- Lower chassis of a six-legged tabletop robot, screwed under its deck. Datum: middle of the top face; y forward, z up. 20 a year, indoors.
- Deck screws, 2 mm, from below: x ±39.5, at y ±5.5, ±57 and ±66. Four more, at x ±7, y 59 and 80, hold the post of the 12-servo rack.
- Two shell-frame spigots, 12 mm × 9 mm, enter from the rear at x ±26.6, y −88.9, z −11.
- Hips at (±55, ±58) and (±58, 0); corner legs point 30° fore and aft. On each leg's line, 13 mm inside the hip, two strands leave their M3 × 0.5 sheath ends at z −11.5 and −6.9. Each sheath pushes with up to 69 N.
- Battery 58 × 30 × 14 mm, centred on y 71, put in from below, against two foam pads, 1.4 mm thick when squeezed, that cover the post's screw heads; its leads bend up at one end. Lid screws at x ±36.4, y 74.
- The floor is 52.5 mm below the datum; 25 mm must stay clear.
- Keep it light.

A solid plate would waste mass, so this is a ladder in printed ABS. Two rails, 9 mm wide and 4.5 mm deep, are closed boxes with 0.9 mm skins, left solid round the deck screws and sheath seats. A cross member of seven cells ties them together.

At the rear, a beam with a windowed truss below it joins the two frame sockets. Each pair of sheath ends shares one block, 7 mm long, printed with 2.5 mm holes and then tapped.

The battery bay is 67.8 × 31.6 × 15.4 mm inside, which leaves 9 mm for the leads. Its front wall is vented. The rear wall stays closed, because it is the beam that carries the rack's post from rail to rail, and a gusset ties each end to its rail. The bay ends 19.9 mm below the datum, so there is room for a lid above the clear 25 mm.

It prints upside down on its flat top, with truss, seats and bay growing upward.

The model, in build123d:

```python
"""Keel. The ladder under the deck: rear beam and truss, frame sockets, lift sheath seats and battery bay; z = 0 is its top."""

from math import atan, cos, degrees, radians, sin
from build123d import *

SLIP = 0.2  # on the diameter of a joint that slides together
SNUG = 0.1  # across a joint that a catch holds, where it must not rattle
LEAD = 0.4  # lead-in and edge chamfer
WALL = 0.9
LONGEST_BRIDGE, BRIDGE_EASE = 9.4, 0.6  # a wider window has its corners eased, so that its roof prints
SCREW_PILOT = 1.6
SCREW_CLEAR = 2.4
SCREW_SINK = 4.4
SHORT_SCREW = 6.5
END_THREAD = 3
END_PITCH = 0.5
END_STUD = 9
END_STUB = 2  # its flared tip stands out of a seat on the chassis, so that the strand touches no printed edge
HIP_Z = 57.5  # lift axes above the floor
CORNER_HIP, MIDDLE_HIP_X, SPLAY = (55, 58), 58, 30
BARREL_H = 10
DECK_Z = HIP_Z - BARREL_H / 2
DECK_HALF_W = 43
CHASSIS_FRONT = 88
KEEL_T, REAR_BEAM_HALF_W, REAR_BEAM_L, BEAM_BEVEL = 4.5, 50, 11, 1.2
KEEL_OPENINGS = [(68, -72, -28), (68, -20, 54.3)]
RAIL_W, CROSS_H, CROSS_CELLS = 9, 6, 7  # rails, cross member and rear beam are closed boxes
BAY_WINDOW, BAY_WINDOW_X, BAY_VENT, BAY_VENT_PITCH = (22, 29), 21.5, (8.6, 11.6), 11
BAY_GUSSET = (1, 8, 9, 2)  # in from the bay's corner, out from it, down, and thick
TRUSS_H, TRUSS_DEPTH, TRUSS_RIM, TRUSS_BAR, TRUSS_SLANT, TRUSS_WINDOWS = 7, 7, 1.4, 2.2, 2, (9, 18)
LIFT_SEAT_BACK, LIFT_SEAT_W, LIFT_Z, KNEE_Z = 15, 5.4, 41, 45.6  # a seat lies on its leg's middle line, with its mouth this far behind the hip's axis
SEAT_THREAD_L = END_STUD - END_STUB
DECK_SCREW_X, DECK_SCREW_Y = 39.5, (-66, -57, -5.5, 5.5, 57, 66)
KEEL_SINK, BAY_SINK = 2, 2.8  # of the screw heads; those over the battery lie deeper
POST_X, POST_Y, POST_R, SCREW_BOSS_R = 7, (59, 80), 2.3, 3.1
BATTERY, BATTERY_PAD = (58, 30, 14), (20, 6, 1.4)  # 2S 850 mAh pack
BAY_Y = 71
BAY_PLAY = 0.8
LID_SCREW = (36.4, 74)
LEAD_ROOM, PACK_STOP = 9, 6  # two ribs keep the pack off the end where its leads bend up
TUBE_R, STRAIGHT, Y_ARM, CENTRE_L = 8, 33, 11.5, 21
Y_CENTRE = (CENTRE_L / 2 + Y_ARM, -80, 138)
WIDE_BEND = (60, 20)
TIGHT_BEND = (90, 14)
KNEE_TWIST = 30  # of the wide bends, out of the plane of the Y-junctions
LEAN = degrees(atan(sin(radians(KNEE_TWIST)) / (0.5 + 0.5 * cos(radians(KNEE_TWIST)))))  # the lowest straights then stand square to y
SPIGOT_D = 12
SPIGOT_L = 9
SOCKET_L = 9.4
BARB_L = 2
KEY_W = 1
KEY_H = 0.6
KEY_PLAY = 0.3
STANCE = {"R1": (-10, 16), "R2": (-9, 15), "R3": (46, 15), "L1": (226, 18), "L2": (195, 1), "L3": (162, 15)}


def at(place, x=0, y=0, z=0):
    """A point of a piece, in the robot's coordinates."""
    return (place * Pos(x, y, z)).position


def way(place, x=0, y=0, z=0):
    """A direction of a piece, in the robot's coordinates."""
    return (at(place, x, y, z) - place.position).normalized()


def polar(radius, angle):
    return radius * cos(radians(angle)), radius * sin(radians(angle))


def placed(origin, x_dir, z_dir):
    return Plane(origin, x_dir, z_dir).location


def mirrored(place):
    """The place on the robot's left that answers to one on its right; x and y are mirrored."""
    origin, x, y = (Vector(-v.X, v.Y, v.Z) for v in (place.position, way(place, x=1), way(place, y=1)))
    return placed(origin, x, x.cross(y))


LEGS = list(STANCE)
SIDE = {leg: 1 if leg[0] == "R" else -1 for leg in LEGS}
ROW = {leg: int(leg[1]) - 1 for leg in LEGS}
HIPS = [(CORNER_HIP[0], -CORNER_HIP[1]), (MIDDLE_HIP_X, 0), CORNER_HIP]
REST = {leg: 90 - SIDE[leg] * (90 - SPLAY * (ROW[leg] - 1)) for leg in LEGS}
HIP_AT = {leg: Pos(SIDE[leg] * HIPS[ROW[leg]][0], HIPS[ROW[leg]][1], HIP_Z) * Rot(0, 0, STANCE[leg][0]) for leg in LEGS}
LIFT_SEAT = {leg: Pos(HIP_AT[leg].position.X, HIP_AT[leg].position.Y, LIFT_Z) * Rot(0, 0, REST[leg] + 180) * Pos(LIFT_SEAT_BACK, 0, 0) for leg in LEGS}


def past(seam, bend):
    angle, radius = bend
    return seam * Pos(0, radius, 0) * Rot(0, 0, angle) * Pos(0, -radius, 0)


BACK = Pos(0, *Y_CENTRE[1:]) * Rot(90 - LEAN, 0, 0)  # the plane of the Y-junctions; z points out of the shell
Y_AT = BACK * Pos(Y_CENTRE[0], 0, 0) * Rot(0, 0, 60)
ALONG = Pos(STRAIGHT, 0, 0)
MIDDLE_SEAM = Y_AT * Rot(0, 0, -120) * Pos(Y_ARM, 0, 0) * Rot(180, 0, 0)
WIDE_SEAM = MIDDLE_SEAM * ALONG * Rot(KNEE_TWIST, 0, 0)
LOWER_SEAM = past(WIDE_SEAM, WIDE_BEND)
FOOT_SEAM = placed(at(LOWER_SEAM, STRAIGHT), way(LOWER_SEAM, x=1), way(LOWER_SEAM, x=1).cross(Vector(0, 1, 0)))
KEEL_SEAM = past(FOOT_SEAM, TIGHT_BEND)
CHASSIS_REAR = KEEL_SEAM.position.Y
ON_TOP = (Align.CENTER, Align.CENTER, Align.MIN)
BELOW = (Align.CENTER, Align.CENTER, Align.MAX)


def across(y):
    """The upright plane square to y, at y; a sketch on it extrudes toward -y."""
    return Plane.XZ.offset(-y)


def keyed_bore():
    """The section of a socket that is printed lying: two keyways with sloping flanks."""
    r, top, side = (SPIGOT_D + SLIP) / 2, SPIGOT_D / 2 + KEY_H + SLIP / 2, KEY_W / 2 + KEY_PLAY
    with BuildSketch(mode=Mode.PRIVATE) as section:
        Circle(r)
        with PolarLocations(0, 2):
            Polygon(polar(r - 0.1, 55), (side, top), (-side, top), polar(r - 0.1, 125), align=None)
    return section.sketch


def socket(section):
    """The room for a spigot, from x = 0 along +x; the barbs catch in the ring at its far end."""
    r, hold = (SPIGOT_D + SLIP) / 2, SPIGOT_L - BARB_L - SLIP
    ring = SPIGOT_D / 2 + KEY_H + SLIP
    with BuildPart(mode=Mode.PRIVATE) as room:
        extrude(Plane.YZ * section, amount=hold)
        with BuildSketch():
            Polygon((0, 0), (SOCKET_L, 0), (SOCKET_L, ring - 0.9), (SOCKET_L - 1.2, ring), (hold + 0.05, ring), (hold - 0.25, r - 0.1), (LEAD + 0.2, r - 0.1), (0, r + LEAD), align=None)
        revolve(axis=Axis.X)
    return room.part


DECK_SCREWS = [(hand * DECK_SCREW_X, y) for hand in (1, -1) for y in DECK_SCREW_Y]
POST_FEET = [(hand * POST_X, y) for hand in (1, -1) for y in POST_Y]
KEEL_SCREWS = [(DECK_SCREWS, KEEL_SINK), (POST_FEET, BAY_SINK)]
BAY = (BATTERY[0] + BAY_PLAY + LEAD_ROOM, BATTERY[1] + 2 * BAY_PLAY, BATTERY[2] + BATTERY_PAD[2])
PACK_END = BAY[0] / 2 - LEAD_ROOM


def openings(rows):
    with BuildSketch(mode=Mode.PRIVATE) as windows:
        for width, rear, front in rows:
            with Locations((0, (rear + front) / 2)):
                RectangleRounded(width, front - rear, 4)
        with Locations((BAY_WINDOW_X, BAY_Y), (-BAY_WINDOW_X, BAY_Y)):
            RectangleRounded(*BAY_WINDOW, 3)
    return windows.sketch


def seat_thread(length=SEAT_THREAD_L):
    """The hole for a sheath's end, from its mouth at x = 0; it is printed at the thread's core, and then tapped."""
    with BuildPart(mode=Mode.PRIVATE) as room:
        with Locations(Plane.YZ):
            Cylinder((END_THREAD - END_PITCH) / 2, length, align=ON_TOP)
    return room.part


def bay_outline():
    with BuildSketch(mode=Mode.PRIVATE) as outline:
        with Locations((0, BAY_Y)):
            RectangleRounded(BAY[0] + 2 * WALL, BAY[1] + 2 * WALL, WALL)
        with Locations((0, LID_SCREW[1])):
            SlotCenterToCenter(2 * LID_SCREW[0], 2 * POST_R)
    return outline.sketch


down, under = Pos(0, 0, -DECK_Z), Plane.XY.offset(-KEEL_T)
socket_x = KEEL_SEAM.position.X
with BuildPart() as keel:
    with BuildSketch():
        with Locations((0, CHASSIS_REAR + REAR_BEAM_L / 2)):
            RectangleRounded(2 * REAR_BEAM_HALF_W, REAR_BEAM_L, 2)
    extrude(amount=-KEEL_T)
    chamfer(keel.edges().group_by(Axis.Z)[-1], BEAM_BEVEL)
    with BuildSketch():
        with Locations((0, (CHASSIS_REAR + 2 + CHASSIS_FRONT) / 2)):
            RectangleRounded(2 * DECK_HALF_W, CHASSIS_FRONT - CHASSIS_REAR - 2, 5)
        add(openings(KEEL_OPENINGS), mode=Mode.SUBTRACT)
    extrude(amount=-KEEL_T)
    (width, beam, rear), (_, front, _) = KEEL_OPENINGS
    with Locations((0, (rear + front) / 2, 0)):
        Box(width, front - rear, CROSS_H, align=BELOW)
        with Locations((0, 0, -WALL)):
            with GridLocations((width - WALL) / CROSS_CELLS, 0, CROSS_CELLS, 1):
                Box((width - WALL) / CROSS_CELLS - WALL, front - rear - 2 * WALL, CROSS_H - 2 * WALL, align=BELOW, mode=Mode.SUBTRACT)
    with BuildSketch(Plane.XY.offset(-WALL)):  # the rooms in the rails and the rear beam
        with Locations((0, (beam + CHASSIS_FRONT - 4) / 2)):
            with GridLocations(2 * DECK_HALF_W - RAIL_W, 0, 2, 1):
                Rectangle(RAIL_W - 2 * WALL, CHASSIS_FRONT - 4 - beam)
        with Locations((0, CHASSIS_REAR + REAR_BEAM_L / 2 + BEAM_BEVEL / 4)):
            Rectangle(2 * (REAR_BEAM_HALF_W - BEAM_BEVEL - LEAD), REAR_BEAM_L - 2 * WALL - BEAM_BEVEL / 2)
        with Locations(*DECK_SCREWS, *[(hand * LID_SCREW[0], LID_SCREW[1]) for hand in (1, -1)]):
            Rectangle(RAIL_W, 2 * SCREW_BOSS_R, mode=Mode.SUBTRACT)
        with Locations(*[Pos(0, 0, -LIFT_Z) * seat for seat in LIFT_SEAT.values()]):
            Rectangle(SEAT_THREAD_L + 4, LIFT_SEAT_W, align=(Align.MIN, Align.CENTER), mode=Mode.SUBTRACT)
    extrude(amount=2 * WALL - KEEL_T, mode=Mode.SUBTRACT)
    with BuildSketch(under):  # ahead of the rear beam, and between the ribs of the bay's roof, only the top skin stays
        with Locations((0, CHASSIS_REAR + REAR_BEAM_L)):
            Rectangle(width, beam - CHASSIS_REAR - REAR_BEAM_L + 4, align=(Align.CENTER, Align.MIN))
        with Locations((0, BAY_Y)):
            Rectangle(*BAY[:2])
            with GridLocations(2 * POST_X, 0, 2, 1):
                Rectangle(1.5 * WALL, BAY[1], mode=Mode.SUBTRACT)
        with Locations(*POST_FEET):
            Circle(SCREW_BOSS_R, mode=Mode.SUBTRACT)
    extrude(amount=KEEL_T - WALL, mode=Mode.SUBTRACT)
    with BuildSketch(across(CHASSIS_REAR)):
        top, low = -KEEL_T - TRUSS_RIM, -KEEL_T - TRUSS_H + TRUSS_RIM
        middle, outer = TRUSS_WINDOWS
        with Locations((0, -KEEL_T)):
            Rectangle(2 * socket_x, TRUSS_H, align=(Align.CENTER, Align.MAX))
        right = [(LONGEST_BRIDGE / 2, low), (middle - TRUSS_SLANT, low + BRIDGE_EASE), (middle, top)]
        Polygon(*right, *[(-x, z) for x, z in right[::-1]], align=None, mode=Mode.SUBTRACT)
        for hand in (1, -1):
            corners = [(middle + TRUSS_BAR, top), (middle + TRUSS_BAR - TRUSS_SLANT, low), (outer - 0.5, low), (outer, top)]
            Polygon(*[(hand * x, z) for x, z in corners][::hand], align=None, mode=Mode.SUBTRACT)
    extrude(amount=-TRUSS_DEPTH)
    rims = keel.faces().filter_by(Axis.Y).sort_by(Axis.Y)[0].inner_wires()
    chamfer(rims.edges(), LEAD)
    with Locations((0, CHASSIS_REAR + TRUSS_DEPTH, -KEEL_T)):
        Box(2 * socket_x, WALL, TRUSS_H, align=(Align.CENTER, Align.MIN, Align.MAX))
    for seam in (down * KEEL_SEAM, down * mirrored(KEEL_SEAM)):
        with BuildSketch(across(CHASSIS_REAR)):
            with Locations((seam.position.X, seam.position.Z)):
                Circle(TUBE_R)
                Rectangle(2 * TUBE_R, -seam.position.Z - KEEL_T, align=(Align.CENTER, Align.MIN))
        extrude(amount=-REAR_BEAM_L)
        with Locations(seam):
            add(socket(keyed_bore()), mode=Mode.SUBTRACT)
    for seat in LIFT_SEAT.values():  # the shoulders of both sheaths' ends bear on its back
        with BuildSketch(Plane(down * seat * Rot(0, 90, 0))):
            Circle(LIFT_SEAT_W / 2)
            Rectangle(DECK_Z - LIFT_Z, LIFT_SEAT_W, align=(Align.MAX, Align.CENTER))
        extrude(amount=SEAT_THREAD_L)
        with Locations(down * seat, down * seat * Pos(0, 0, KNEE_Z - LIFT_Z)):
            add(seat_thread(), mode=Mode.SUBTRACT)
    with BuildSketch(under):  # the battery bay
        add(bay_outline())
        with Locations((0, BAY_Y)):
            Rectangle(*BAY[:2], mode=Mode.SUBTRACT)
    extrude(amount=-BAY[2])
    with BuildSketch(across(BAY_Y)):  # vents in its front wall; the rear wall is the beam that carries the rack's post from rail to rail
        with Locations((0, -KEEL_T - BAY[2] / 2 + 1)):
            with GridLocations(BAY_VENT_PITCH, 0, 6, 1):
                RectangleRounded(*BAY_VENT, 2)
    extrude(amount=-BAY[1], mode=Mode.SUBTRACT)
    with BuildSketch(across(DECK_SCREW_Y[-2] - SCREW_SINK / 2 - SNUG)):  # at each end a gusset ties that wall to the rail, clear of the screw's head
        inner, reach, drop, thick = BAY_GUSSET
        for hand in (1, -1):
            with Locations((hand * BAY[0] / 2, -KEEL_T)):
                Polygon(*[(hand * x, z) for x, z in [(-inner, 0), (-inner, -drop), (WALL, -drop), (reach, 0)]][::hand], align=None)
    extrude(amount=thick)
    with BuildSketch():
        with Locations((PACK_END + BAY_PLAY + WALL / 2, BAY_Y)):
            with GridLocations(0, BAY[1] - PACK_STOP, 1, 2):
                Rectangle(WALL, PACK_STOP)
    extrude(amount=-KEEL_T - BAY[2])
    with Locations(*[(hand * LID_SCREW[0], LID_SCREW[1], -KEEL_T - BAY[2]) for hand in (1, -1)]):
        Cylinder(SCREW_PILOT / 2, SHORT_SCREW, align=ON_TOP, mode=Mode.SUBTRACT)
    with Locations(under.reverse()):
        for screws, sink in KEEL_SCREWS:
            with Locations(*[(x, -y) for x, y in screws]):
                CounterBoreHole(SCREW_CLEAR / 2, SCREW_SINK / 2, sink, KEEL_T)

result = keel.part
```
